A hollow-shaft encoder rides on the end of a motor shaft. This part keeps its body from turning, yet lets it follow the shaft. Datum: the motor's end face on the axis, z toward the encoder.
- Motor: four M3 threads at (±27, ±7), z = 0, inside a 66 mm bore.
- Encoder: a 24 mm nose up to z = 14, then a 44 mm drum with flats at y = ±20. Each flat has M2.5 threads at x = ±5.5, z = 17.
- Shaft run-out and float up to 0.03 mm, at 3,000 rpm.
- Side force on the encoder's bearings: 20 N at most.
- No play in rotation, since any shows as a position error.
- Up to 100 °C; 20,000 a year.

Stiff in rotation and soft sideways is a job for thin sheet bent in two directions. I use hard 301 stainless, 0.3 mm thick, blanked and then formed on a multi-slide.

A ring at z = 8 joins two pairs of strips. Two legs, 22 mm wide at x = ±21, stand on the motor and give along x. Two arms, 18 mm wide, lie on the encoder's flats and give along y. Each strip is stiff in its own plane, so together they hold the body against turning without any sliding joint.

I estimate 275 N/mm in the stiffer direction, so 0.03 mm puts about 8 N on the encoder; this is to be tested. The ring's 26 mm hole clears the nose by 1 mm all round. Bends have a 1.8 mm inner radius, six times the thickness, so that the hard strip doesn't crack.

The part in CadQuery (millimetres):

```python
"""Encoder mount. A spring ring with two legs to the motor, which give along x, and two arms to the encoder, which give along y.
Each pair is stiff in its own plane, so the encoder follows the shaft but cannot turn"""

import cadquery as cq

CLEARANCE = {2.5: 2.9, 3: 3.4, 4: 4.5, 6: 6.6}  # ISO 273 medium
ENCODER_FLATS = 40
MOUNT_T, MOUNT_R, MOUNT_H, MOUNT_BORE, MOUNT_CORNER = 0.3, 1.8, 8, 26, 3
LEG_X = 21
LEG_W = 22
WING_X = 30.5
WING_SCREW_X = 27
WING_SCREW_Y = 7
ARM_W, ARM_END, ARM_SCREW_X, ARM_SCREW_Z = 18, 20.5, 5.5, 17


def corners(x, y):
    return [(x, y), (-x, y), (-x, -y), (x, -y)]


def mirrored(quarter):
    """A whole outline from its corners in the first quadrant."""
    return [(way_x * x, way_y * y) for way_x, way_y in corners(1, 1) for x, y in quarter[::way_x * way_y]]


WING_SCREWS = corners(WING_SCREW_X, WING_SCREW_Y)
ARM_SCREWS = [(x, ARM_SCREW_Z) for x in (-ARM_SCREW_X, ARM_SCREW_X)]
MOUNT_RING = [(LEG_X - MOUNT_R - 1, LEG_W / 2), (ARM_W / 2, ENCODER_FLATS / 2 - MOUNT_R - 1)]  # the roots of a leg and an arm

t, r, top, flat = MOUNT_T, MOUNT_R, MOUNT_H + MOUNT_T, ENCODER_FLATS / 2
leg_root, arm_root = MOUNT_RING[0][0], MOUNT_RING[1][1]

leg = (
    cq.Workplane("XZ")
    .moveTo(leg_root, MOUNT_H)
    .lineTo(LEG_X - r, MOUNT_H)
    .tangentArcPoint((r, -r))
    .lineTo(LEG_X, r + t)
    .tangentArcPoint((r + t, -r - t))
    .lineTo(WING_X, 0)
    .lineTo(WING_X, t)
    .lineTo(LEG_X + t + r, t)
    .tangentArcPoint((-r, r))
    .lineTo(LEG_X + t, MOUNT_H - r)
    .tangentArcPoint((-r - t, r + t))
    .lineTo(leg_root, top)
    .close()
    .extrude(LEG_W / 2, both=True)
    .edges("|Z and >X")
    .fillet(MOUNT_CORNER)
)
arm = (
    cq.Workplane("YZ")
    .moveTo(arm_root, MOUNT_H)
    .lineTo(flat - r, MOUNT_H)
    .tangentArcPoint((r + t, r + t))
    .lineTo(flat + t, ARM_END)
    .lineTo(flat, ARM_END)
    .lineTo(flat, top + r)
    .tangentArcPoint((-r, -r))
    .lineTo(arm_root, top)
    .close()
    .extrude(ARM_W / 2, both=True)
    .edges("|Y and >Z")
    .fillet(MOUNT_CORNER)
)
mount = (
    cq.Workplane("XY", origin=(0, 0, MOUNT_H))
    .polyline(mirrored(MOUNT_RING))
    .close()
    .extrude(t)
    .union(leg)
    .union(leg.mirror("YZ"))
    .union(arm)
    .union(arm.mirror("XZ"))
    .cut(cq.Workplane("XY").circle(MOUNT_BORE / 2).extrude(2 * top))
    .cut(cq.Workplane("XY").pushPoints(WING_SCREWS).circle(CLEARANCE[3] / 2).extrude(2 * t, both=True))
    .cut(cq.Workplane("XZ").pushPoints(ARM_SCREWS).circle(CLEARANCE[2.5] / 2).extrude(flat + 2 * t, both=True))
)

result = mount
```
